Close the right end of a lathe's enclosure, where chips and finished parts leave. Y counts back from the machine's front face, Z up from the floor.

- Flush with the front cladding along Y 160, Z 546; Y 0, Z 780; Y 0, Z 2158; Y 118, Z 2303; Y 848, Z 2388. Roof at Z 2420, rear wall at Y 2000.
- Frame threads M6: Y 300 and 1880 at Z 513; Y 1150 and 1900 at Z 2388; Y 1968 at Z 1500.
- A chip conveyor passes below at Y 340 to 640, top at Z 393. It rolls out toward the front.
- A parts belt passes through at Y 60 to 220, Z 860 to 940, with parts up to Z 965.
- A flap's hinge switch mounts above it: M5 at Y 108 and 172, Z 1151, cable between them.
- Fitters need to reach motors behind Y 1460, Z 1350.

Coolant spray; 40 a year.

The frame behind carries the loads, so a flat 2 mm DC01 sheet is enough. It is laser-cut in two halves, welded, tapped and powder-coated, with no folds at all.

The wall can't be cut in one piece: it measures 2000 × 2032 mm, and 2 mm DC01 is stocked only up to 1500 mm wide. So its halves are 1060 and 940 mm wide, and each fits a 1250 × 2500 mm sheet. They are butt-welded from top to bottom at Y 1060, which keeps the spray in, and the weld is ground flush on both sides. It lies along the middle of the frame's 60 mm post. So long a weld can bow a 2 mm sheet, so three M6 screws beside it, at Y 1043, Z 650, 1450 and 2250, draw the wall flat onto the post. The frame's designer is asked for those three threads in the post.

The lower edge is at Z 388 toward the rear. From Y 660 forward it steps up to Z 404, giving the conveyor 11 mm, and it comes no lower in front of that, because the conveyor rolls out that way.

The parts opening is 180 × 161 mm, from Z 854 to 1015. That leaves 10 mm each side of the belt and 50 mm above a part. The switch has its two M5 threads above the opening, with a 12.5 mm cable hole between them.

For the fitters there is an opening 630 × 930 mm, with M5 threads round it for a hatch. The frame screws get 7.8 mm holes, since they lie far apart on a welded frame.

The screws into the frame alone would leave the front edge loose. At mid-height it is 1 m from the nearest one, so spray would get out and a hand could pull the sheet aside. So the edge has four 6.8 mm holes for M5 screws into the 3 mm rib at the cladding's end: at Y 17, Z 850, 1450 and 2100, and at Y 500, Z 2305. The cladding's designer is asked for those four threads in the rib.

The model, in FreeCAD:

```python
"""Right end wall, welded from two halves. Here y is the brief's Y less 700, and z is its Z; the outer face is at x = 1900."""

import FreeCAD as App
import Part
from FreeCAD import Vector

SHEET = 2
PLATE = 3
RIGHT_X, REAR_Y, ROOF_Z, ROOF_LIP_Y = 1900, 1300, 2420, 150
SILL_Y = -540
SILL_Z = 546
APRON_Z = 388
FRONT_Y = -700
FRONT = [(FRONT_Y, 780), (FRONT_Y, 2158), (-582, 2303)]
OUTLET_Y = (-650, -470)
OUTLET_Z = (854, 1015)
FLAP_Z = (944, 1119)
TUBE = 60
BASE_RAIL_Z, TOP_RAIL_Z = SILL_Z - PLATE - TUBE / 2, ROOF_Z - SHEET - TUBE / 2
FRAME_Y = REAR_Y - SHEET - TUBE / 2
CONVEYOR_Y = (-360, -60)
SEAM_Y = 360  # the two halves are butt-welded here, over the middle of the frame's post
PX = Vector(1, 0, 0)

# Centres are (y, z)
HATCH = (760, 1350)
FLAP_HINGE = (sum(OUTLET_Y) / 2, FLAP_Z[1])
WIDE_CLEARANCE = {5: 6.8, 6: 7.8}  # holes far apart in a panel take up the scatter of the frame behind it
END_SCREWS = [(-400, BASE_RAIL_Z), (1180, BASE_RAIL_Z), (450, TOP_RAIL_Z), (1200, TOP_RAIL_Z), (FRAME_Y, 1500)]
SEAM_SCREWS = [(SEAM_Y - 17, z) for z in (650, 1450, 2250)]  # beside the weld, to draw it flat onto the post
EDGE_SCREWS = [*[(FRONT_Y + 17, z) for z in (850, 1450, 2100)], (-200, 2305)]  # into the rib at the cladding's end
HATCH_SCREWS = [(HATCH[0] + y, HATCH[1] + z) for y in (-335, 335) for z in (-400, 400)]
HINGE_SWITCH = (FLAP_HINGE[0], FLAP_HINGE[1] + 32)
HINGE_SWITCH_SCREWS = [(HINGE_SWITCH[0] + y, HINGE_SWITCH[1]) for y in (-32, 32)]


def rods(d, span, centres):
    return [Part.makeCylinder(d / 2, span[1] - span[0], Vector(span[0], y, z), PX) for y, z in centres]


def prism(corners, span, radius):
    """Extrudes a polygon with rounded corners over a span of X."""
    points = [Vector(span[0], y, z) for y, z in corners]
    body = Part.Face(Part.makePolygon(points + points[:1])).extrude(PX * (span[1] - span[0]))
    return body.makeFillet(radius, [e for e in body.Edges if e.BoundBox.XLength > 1])


def oblong(a, b):
    return [(a[0], b[0]), (a[1], b[0]), (a[1], b[1]), (a[0], b[1])]


span = (RIGHT_X - SHEET, RIGHT_X)
through = (span[0] - 1, span[1] + 1)

foot = [(CONVEYOR_Y[1] + 20, APRON_Z), (CONVEYOR_Y[1] + 20, APRON_Z + 16), (-490, APRON_Z + 16)]  # the chip conveyor rolls out under it, toward the front
wall = prism([*foot, (-490, SILL_Z), (SILL_Y, SILL_Z), *FRONT, (ROOF_LIP_Y - SHEET, 2388), (ROOF_LIP_Y - SHEET, ROOF_Z),
              (REAR_Y, ROOF_Z), (REAR_Y, APRON_Z)], span, 4)

cuts = [prism(oblong((HATCH[0] - 315, HATCH[0] + 315), (HATCH[1] - 465, HATCH[1] + 465)), through, 20)]
cuts += rods(WIDE_CLEARANCE[6], through, END_SCREWS + SEAM_SCREWS)
cuts += rods(WIDE_CLEARANCE[5], through, EDGE_SCREWS)
cuts += rods(5, through, HATCH_SCREWS)
cuts.append(prism(oblong(OUTLET_Y, OUTLET_Z), through, 10))  # the parts belt runs out through it
cuts += rods(12.5, through, [HINGE_SWITCH])
cuts += rods(5, through, HINGE_SWITCH_SCREWS)

result = wall.cut(cuts)
Part.show(result)
```
